The turning group of a hand-powered tube bender has a wheel below the tooling and a platform above it. This part is one of two that join them, and stands 90 mm from the axis on which they turn.

- The gap between wheel and platform is 132 mm. The two must stay parallel.
- The wheel is 12 mm thick and the platform 20 mm. Each has a 17.5 mm hole on this part's axis, reached from outside.
- On the largest tube the platform passes about 2,400 N m down to the wheel. Most of it goes through the other post, 280 mm out. Shared by distance, this one sees 2,400 x 0.09 / (0.09² + 0.28²) = 2.5 kN sideways.
- A hook with a 28 mm boss can stand as near as 51 mm, from axis to axis.
- Dry workshop, daily use, 500 a year.

Two plates 132 mm apart, with a hole in each, call for a plain round post with a thread in each end. Bright bar of S235 needs only facing and tapping, and its square ends keep the plates parallel.

The load is small for this bar. With both ends held square, 2.5 kN bends it with 2.5 x 66 = 165 N m. At the tapped ends that is about 14 N/mm², so a stronger steel would gain nothing.

I choose 50 mm for stiffness and for a broad foot on each plate. The post then gives about 0.01 mm sideways. It also leaves 12 mm to the hook's boss in its nearest position.

The M16 threads are 25 mm deep below and 22 mm above, both more than one diameter. The holes are drilled 4 mm deeper, so that the tap has room to run out. The outer edges have 0.5 mm chamfers.

The part in build123d (millimetres):

```python
"""Round post."""

from build123d import *

UP = (Align.CENTER, Align.CENTER, Align.MIN)
EDGE = 0.5
M6, M8, M10, M16, M33 = 6, 8, 10, 16, 33
CORE = {M6: 5, M8: 6.8, M10: 8.5, M16: 14, M33: 31.5}
POST_H = 132
ROUND_POST_D = 50
POST_THREADS = (25, 22)  # depth from below and from above


def rounded(corners):
    """An outline through corners (x, y, radius)."""
    with BuildSketch() as outline:
        with BuildLine():
            Polyline([c[:2] for c in corners], close=True)
        make_face()
        for x, y, r in corners:
            if r:
                fillet(outline.vertices().sort_by_distance((x, y))[0], r)
    return outline.sketch


def turned(corners):
    """A half section (radius, z, fillet) revolved about z."""
    with BuildPart() as body:
        with BuildSketch(Plane.XZ):
            add(rounded(corners))
        revolve(axis=Axis.Z)
    return body.part


def run_out(d):
    """How much deeper than its thread a blind hole is drilled."""
    return 2 * (d - CORE[d])


def blind_thread(d, depth):
    r, floor = CORE[d] / 2, -depth - run_out(d)
    return turned([(0, floor - 0.36 * r, 0), (r, floor, 0), (r, -depth, 0), (d / 2, -depth, 0), (d / 2, 0, 0), (0, 0, 0)])


def tap_both_ends(length, below, above, places=((0, 0),)):
    with Locations(*[Location((x, y, 0), (180, 0, 0)) for x, y in places]):
        add(blind_thread(*below), mode=Mode.SUBTRACT)
    with Locations(*[(x, y, length) for x, y in places]):
        add(blind_thread(*above), mode=Mode.SUBTRACT)


def sleeve(d, bore, length):
    with BuildPart() as body:
        Cylinder(d / 2, length, align=UP)
        chamfer(body.edges().filter_by(GeomType.CIRCLE), EDGE)
        if bore:
            Hole(bore / 2)
    return body.part


with BuildPart() as post:
    add(sleeve(ROUND_POST_D, 0, POST_H))
    tap_both_ends(POST_H, (M16, POST_THREADS[0]), (M16, POST_THREADS[1]))

result = post.part
```
